A lever turns a servo rod's sideways pull into a push along a tail rotor's shaft. Set x and y in its plane, from its pivot. The pivot is a fixed brass bush, 5 mm across, with 5.3 mm between its end faces. At x 0, y 32 sits a spherical bearing, 10 mm outside and 3.4 wide, that moves the pitch slider. At x 32, y 0 the rod's ball is held by an M3 screw. At x 0, y −16 an M3 screw ties on a second arm, which helps push. The rod pulls with 80 N at servo stall, and the lever swings 8.5 degrees each way. Slack shows up as a wandering tail. Production is 60 a year, for outdoor use.

Slack matters more than strength here, so pivot and bearing seat are milled in one set-up. The pivot hole is 5.05, a running fit on the bush. The bearing's seat is 10.03, with room for retaining compound, so nothing moves there but the ball.

The lever is aluminium 5 mm thick, which leaves 0.3 mm of end play on the bush. Its arms are 9 mm wide. Where the rod's arm meets the main bar, 27.5 mm from the pull, 80 × 27.5 / 67.5 gives 33 MPa, and 6 mm fillets in the corners lower it further. Round the spherical bearing the end swells to 14 mm, to keep 2 mm of wall. The rod's hole is tapped through the full 5 mm, while the one at the tail is a plain 3.4 mm for the second arm's screw.

The part in FreeCAD (millimetres):

```python
"""Bellcrank."""

import FreeCAD as App
import Part
from FreeCAD import Vector
from math import sqrt

Z = Vector(0, 0, 1)
CLEAR = {2: 2.4, 2.5: 2.9, 3: 3.4, 4: 4.5, 5: 5.5, 6: 6.6}  # ISO 273 medium
BUSH = (5, 5.3, 7.5, 0.7, 3.1)
LEVER_T = 5
RUNNING = 0.05
BOND = 0.03
CRANK_ARMS = (32, 32)
FORK_TAIL = 16
BALL_RACE = (10, 3.4)


def holes(shape, d, depth, points, out=Z):
    """Holes that enter at the points, on a face that looks along out."""
    for p in points:
        shape = shape.cut(Part.makeCylinder(d / 2, depth, Vector(*p), out * -1))
    return shape


def line(a, b):
    return Part.LineSegment(pt(a), pt(b)).toShape()


def arc(a, b, c):
    return Part.Arc(pt(a), pt(b), pt(c)).toShape()


def pt(p):
    """Point of the outline, on the underside of the lever."""
    return Vector(p[0], p[1], -LEVER_T / 2)


w = 9 / 2  # half width of the arms
r = 6  # fillet between the arms
c = w + r
m = c - r / sqrt(2)
head = BALL_RACE[0] / 2 + 2
neck = CRANK_ARMS[0] - sqrt(head**2 - w**2)  # where the arm meets the head

plan = Part.Wire([
    arc((-w, -FORK_TAIL), (0, -FORK_TAIL - w), (w, -FORK_TAIL)),
    line((w, -FORK_TAIL), (w, -c)),
    arc((w, -c), (m, -m), (c, -w)),
    line((c, -w), (CRANK_ARMS[1], -w)),
    arc((CRANK_ARMS[1], -w), (CRANK_ARMS[1] + w, 0), (CRANK_ARMS[1], w)),
    line((CRANK_ARMS[1], w), (c, w)),
    arc((c, w), (m, m), (w, c)),
    line((w, c), (w, neck)),
    arc((w, neck), (0, CRANK_ARMS[0] + head), (-w, neck)),
    line((-w, neck), (-w, -FORK_TAIL)),
])
part = Part.Face(plan).extrude(Vector(0, 0, LEVER_T))
part = holes(part, BUSH[0] + RUNNING, LEVER_T, [(0, 0, LEVER_T / 2)])
part = holes(part, BALL_RACE[0] + BOND, LEVER_T, [(0, CRANK_ARMS[0], LEVER_T / 2)])
part = holes(part, 3, LEVER_T, [(CRANK_ARMS[1], 0, LEVER_T / 2)])
part = holes(part, CLEAR[3], LEVER_T, [(0, -FORK_TAIL, LEVER_T / 2)])

result = part
Part.show(result)
```
